This part closes a motor's steel can and holds the rear bearing of its rotor in line with the can. It rests on a step in the can, the datum, inside a 34.4 mm bore whose rim stands 2.1 mm above the step. The bearing is an oiled bronze bush, 10.53 mm across, lying 0.9 to 4.9 mm outside the datum. A plastic brush holder lies against the inner face: its four 2 mm pegs, on a radius of 12.5 mm and 45 degrees from the terminals, and two insulating bosses of 2.5 x 6.3 mm, centred 13.75 mm either side of the axis, must pass through. Loads are light, just the rotor's weight and imbalance at 6,200 rpm; dry rooms, 50,000 a year.

Light loads and a yearly 50,000 point to pressed sheet, here DC01 steel 0.91 mm thick, zinc plated. Flat sheet would be too thin to hold the bush, so a neck is drawn outwards by 4 mm. After the bend radius it still grips the bush over 3.2 mm, at up to 0.04 mm tight.

Alignment depends on two diameters only, the bush seat and the 34.44 mm rim. Both are cut in one chucking after pressing. The neck's outside, which fits nothing, is 12 mm. At 12.4 mm the neck would need a wall of 0.96 mm after the cut, more than the 0.91 mm sheet can give. At 12 mm the wall is 0.75 mm, enough for so light a load, and the other 0.16 mm of the sheet allows for thinning in the draw and for the cut. The rim is 0.04 mm tight in the can, so the plate centres itself. It sits 1.2 mm below the can's edge, which leaves metal to stake over it.

Two windows of 2.6 x 6.4 mm fit round the insulating bosses and keep the terminals off the steel. Four 2.1 mm holes take the pegs. All are pierced after drawing, so the neck does not pull them out of shape.

CAD program (OpenSCAD, mm):

```openscad
// Rear plate. Its outer face is on z = 0 and its neck points outwards, to -z; the inner face, which rests on the can's step, is at z = PLATE_T.

$fn = 180;

TIGHT = 0.02;
NECK_D = 12;  // outside; the sheet thins in the draw, and the bush seat is cut from what is left
BOSS_FILLET = 0.6;
PLATE_D = 34.44;
PLATE_T = 0.91;
PLATE_BOSS_L = 4;
WINDOW = [2.6, 6.4];
WINDOW_CORNER = 0.5;
BUSH_D = 10.53;
PEG_R = 12.5;
PEG_HOLE = 2.1;
TERMINAL_X = 13.75;
BUSH_SEAT = BUSH_D - 2 * TIGHT;

eps = 0.01;

function arc(centre, r, from, to, steps = 24) =
    [for (i = [0 : steps])
        let (a = from + (to - from) * i / steps)
        centre + r * [cos(a), sin(a)]];

// Half section of a flat wall on z = 0, with a neck toward -z that takes a bush.
module necked_wall(outer_r, thickness, neck_l, bore = BUSH_SEAT) {
    bore_r = bore / 2;
    neck_r = NECK_D / 2;
    bore_fillet = BOSS_FILLET + thickness;
    polygon(concat(
        [[bore_r, -neck_l], [neck_r, -neck_l]],
        arc([neck_r + BOSS_FILLET, -BOSS_FILLET], BOSS_FILLET, 180, 90),
        [[outer_r, 0], [outer_r, thickness]],
        arc([bore_r + bore_fillet, thickness - bore_fillet], bore_fillet, 90, 180)
    ));
}

module rectangle_rounded(size, r) {
    offset(r = r)
        square([size[0] - 2 * r, size[1] - 2 * r], center = true);
}

difference() {
    rotate_extrude()
        necked_wall(PLATE_D / 2, PLATE_T, PLATE_BOSS_L);

    translate([0, 0, -eps])
        linear_extrude(height = PLATE_T + 2 * eps) {
            for (a = [0, 180])
                rotate(a)
                    translate([TERMINAL_X, 0])
                        rectangle_rounded(WINDOW, WINDOW_CORNER);
            for (a = [45 : 90 : 315])
                rotate(a)
                    translate([PEG_R, 0])
                        circle(d = PEG_HOLE);
        }
}
```
